Design the wheel that carries and drives a smooth rubber track on a light indoor robot. The datum is the hub's inner face, which runs against a 9 mm thrust washer. From there the steel axle is 3.95 mm thick to 10.9 mm, then has a knurl with 3.86 mm crests up to its end at 20.4 mm. The track is 19 mm wide, 3.55 mm thick and centred at 12.15 mm. It was moulded round ends of 42.3 mm at 120 mm centres, and should be stretched by 3 %. It then pulls with 22 N, and slips at 0.45 N m. The robot's side wall is 2.1 mm inside the datum, and a housing leaves a radius of 25.7 mm. A screw with a 4.2 mm head must pass through the wheel, 17.5 mm from the axis. Make 80,000 a year.

A stretch of 3 % on the track's mid-line asks for a drum of 46 mm. Flanges of 50 mm guide the band, with 0.25 mm free on each side, and stay 0.7 mm inside the housing's radius.

The wheel is moulded in ABS. Two slides form the channel between the flanges, and the core forms five windows from the outer face. The windows reach to a 20 mm radius there and let the screw's head through. The spokes between them are 2.8 mm thick at the outer face and grow a little inward with the draft.

The socket narrows to 4.0 mm to guide the end of the journal, and grips the knurl in 3.6 mm, so the crests bite 0.13 mm deep at any turn of the wheel. Its flat floor stops the axle, and a 1.5 mm vent lets the air out.

The sprue feeds a small pad behind a spoke, 7 mm from the axis. Its stub is then 1.3 mm clear of the washer and off the thrust face.

CAD program (OpenSCAD, mm):

```openscad
// Wheel. Z = 0 is the hub's inner face, and Z points outward; sizes named *_Y are distances from the robot's centre seam.

$fn = 96;
eps = 0.01;

DRAFT = 0.5;
SLOPE = tan(DRAFT);
LEAD_IN = 0.3;
FLANGE_D = 50;
FLANGE_T = 1.5;
FLANGE_TAPER = 0.2;
FLANGE_ROUND = 0.7;
DRUM_D = 46;  // under the track
WHEEL_IN_Y = 45;
WHEEL_OUT_Y = 67.5;
HUB_D = 10;
RIM_D = 40;
VENT_D = 1.5;
SPOKES = 5;
SPOKE_T = 2.8;
WINDOW_R = 1.6;
WINDOW_DRAFT = 0.6;
GATE_PAD_X = 7;  // a pad behind one spoke takes the sprue, whose stub so stays clear of the thrust washer
GATE_PAD_D = 2.4;
TUB_Y = 42;
AXLE_PLAY = 0.6;
BUSH_FLANGE_T = 1;
WASHER_D = 9;
WASHER_T = 0.8;
AXLE_END_Y = 64.5;
HUB_Y = TUB_Y + BUSH_FLANGE_T + WASHER_T + AXLE_PLAY / 2;
JOURNAL_END_Y = 55;
WHEEL_GUIDE_D = 4;
WHEEL_BORE = 3.6;

inner = WHEEL_IN_Y - HUB_Y;
outer = WHEEL_OUT_Y - HUB_Y;

function polar(r, a) = r * [cos(a), sin(a)];

// Points along an arc; skip = 1 leaves out both ends.
function arc(centre, r, from, to, skip = 0) =
    let (n = ceil(abs(to - from) * $fn / 360))
    [for (i = [skip : n - skip]) centre + polar(r, from + (to - from) * i / n)];

// The window beside the spoke on +X, with its outline moved inward by inset.
function window_outline(inset) =
    let (
        pitch = 360 / SPOKES,
        r = WINDOW_R - inset,
        hub_r = HUB_D / 2 + WINDOW_R,
        rim_r = RIM_D / 2 - WINDOW_R,
        hub_a = asin((SPOKE_T / 2 + WINDOW_R) / hub_r),
        rim_a = asin((SPOKE_T / 2 + WINDOW_R) / rim_r)
    )
    concat(
        arc(polar(hub_r, hub_a), r, 180 + hub_a, 270),
        arc(polar(rim_r, rim_a), r, 270, 360 + rim_a),
        arc([0, 0], RIM_D / 2 - inset, rim_a, pitch - rim_a, skip = 1),
        arc(polar(rim_r, pitch - rim_a), r, pitch - rim_a, pitch + 90),
        arc(polar(hub_r, pitch - hub_a), r, pitch + 90, pitch + 180 - hub_a),
        arc([0, 0], HUB_D / 2 + inset, pitch - hub_a, hub_a, skip = 1)
    );

// A blind bore from Z = 0: a lead-in, a guide for the shank, a step, the knurl's straight seat and a flat floor to stop on.
module knurl_seat(guide_d, guide_l, seat_d, depth) {
    guide = guide_d / 2;
    grip = seat_d / 2;
    step = guide_l + LEAD_IN;
    rotate_extrude()
        polygon([
            [0, -eps], [guide + LEAD_IN, -eps], [guide + LEAD_IN, 0],
            [guide + guide_l * SLOPE, LEAD_IN], [guide, step],
            [grip, step + LEAD_IN], [grip, depth], [0, depth]
        ]);
}

// Hub, drum, flanges and gate pad, solid.
module wheel_blank() {
    rotate_extrude()
        polygon(concat(
            [
                [0, 0], [WASHER_D / 2, 0], [WASHER_D / 2, inner], [FLANGE_D / 2, inner],
                [FLANGE_D / 2, inner + FLANGE_T - FLANGE_TAPER], [DRUM_D / 2, inner + FLANGE_T],
                [DRUM_D / 2, outer - FLANGE_T], [FLANGE_D / 2, outer - FLANGE_T + FLANGE_TAPER]
            ],
            arc([FLANGE_D / 2 - FLANGE_ROUND, outer - FLANGE_ROUND], FLANGE_ROUND, 0, 90),
            [[0, outer]]
        ));
    translate([GATE_PAD_X, 0, 0]) {
        cylinder(h = inner, r1 = GATE_PAD_D / 2 - inner * tan(2 * DRAFT), r2 = GATE_PAD_D / 2);
        translate([0, 0, inner - eps])
            cylinder(h = 2 * eps, d = GATE_PAD_D);
    }
}

// The windows narrow from the outer face to the inner one.
module wheel_windows() {
    low = inner - eps;
    high = outer + eps;
    bottom = window_outline((outer - low) * tan(WINDOW_DRAFT));
    top = window_outline((outer - high) * tan(WINDOW_DRAFT));
    n = len(bottom);
    for (i = [0 : SPOKES - 1])
        rotate([0, 0, i * 360 / SPOKES])
            polyhedron(
                points = concat(
                    [for (p = bottom) [p[0], p[1], low]],
                    [for (p = top) [p[0], p[1], high]]
                ),
                faces = concat(
                    [[for (j = [0 : n - 1]) j]],
                    [[for (j = [n - 1 : -1 : 0]) n + j]],
                    [for (j = [0 : n - 1]) [j, n + j, n + (j + 1) % n, (j + 1) % n]]
                )
            );
}

// It lets the air out as the axle goes in; its pin steadies the socket's in the mould.
module wheel_vent() {
    depth = WHEEL_OUT_Y - AXLE_END_Y;
    taper = tan(2 * DRAFT);
    translate([0, 0, outer - depth - eps])
        cylinder(h = depth + 2 * eps,
                 r1 = VENT_D / 2 - (depth + eps) * taper,
                 r2 = VENT_D / 2 + eps * taper);
}

// It takes the axle at any turn; its floor sets the end play.
module wheel_socket() {
    knurl_seat(WHEEL_GUIDE_D, JOURNAL_END_Y - HUB_Y, WHEEL_BORE, AXLE_END_Y - HUB_Y);
}

difference() {
    wheel_blank();
    wheel_windows();
    wheel_vent();
    wheel_socket();
}
```
